Steel rollers of a lift, 35 mm in diameter and 16 mm wide, must not run on the bare aluminium of its columns. A running surface is needed on each column's front rail, from 280 to 2,009.5 mm above the floor. The seat is flat and 30 mm wide, and ends at a shoulder. The rollers use the band from 12 to 28 mm from that shoulder, and each presses with up to 1.3 kN. M4 screws pass through the 14 mm rail into a tapped steel angle behind it, in one row 6 mm from the shoulder, 240 mm apart and even about the middle. The running face must lie 3 mm in front of the seat. 400 a year are wanted, for a dry hall.

Bright flat bar in C45, 30 x 3 mm, already has the width, thickness and smooth face that the rollers need. It is only sawn to 1,729.5 mm and drilled, then phosphated.

A roller touches over about 14 mm between its rounded edges. At 1.3 kN the peak contact pressure is about 440 MPa, which C45 bears; on aluminium the roller would wear a groove.

Eight countersunk holes take the M4 screws. The heads are 9 mm wide, so they end 10.5 mm from the shoulder, and the rollers pass 1.5 mm beside them. The countersinks are 2.2 mm deep, so the 3 mm bar still has a rim under each head.

All holes are made in one set-up. Over 1,680 mm an error carried from hole to hole would keep the last screws from entering the angle. The long edge lies against the shoulder and keeps the strip straight.

The model, in CadQuery:

```python
"""Lower track strip.

z counts from the strip's middle, which lies 1,144.75 mm above the floor. The seat is at x = -134.5, the shoulder at y = 286, and the running face looks to +x.
"""

import cadquery as cq

CLEARANCE = {3: 3.4, 4: 4.5, 5: 5.5, 6: 6.6, 8: 9, 10: 11, 12: 13.5, 14: 15.5, 16: 17.5}
SUNK_HEAD = 2.24  # ISO 10642: head diameter over thread diameter
COLUMN_Y = (256, 304)
RAIL_SEAT_X = (-148.5, -134.5)
MAST_JOINT_Z = 2010
TRACK_T = 3
TRACK_W = 30
TRACK_Z, TRACK_GAP = (280, 3500), 1  # they are parted at the columns' joint
TRACK_SCREW_Y = 280
TRACK_PITCH = 240


def length(span):
    return span[1] - span[0]


TRACK_X = (RAIL_SEAT_X[0] - TRACK_T, RAIL_SEAT_X[1] + TRACK_T)  # the faces that the rear and the front rollers run on
TRACK_SPANS = {"Lower": (TRACK_Z[0], MAST_JOINT_Z - TRACK_GAP / 2), "Upper": (MAST_JOINT_Z + TRACK_GAP / 2, TRACK_Z[1])}


def track_screws(span, centre=0):
    """The screws of a length of track, evenly about its middle."""
    count = int(length(span) / TRACK_PITCH)
    return [(TRACK_SCREW_Y, centre + (k - count / 2) * TRACK_PITCH) for k in range(count + 1)]


span = TRACK_SPANS["Lower"]

strip = (
    cq.Workplane("YZ", origin=(RAIL_SEAT_X[1], COLUMN_Y[0] + TRACK_W / 2, 0))
    .rect(TRACK_W, length(span))
    .extrude(TRACK_T)
    .copyWorkplane(cq.Workplane("YZ", origin=(TRACK_X[1], 0, 0)))
    .pushPoints(track_screws(span))
    .cskHole(CLEARANCE[4], SUNK_HEAD * 4, 90)
)

result = strip
```
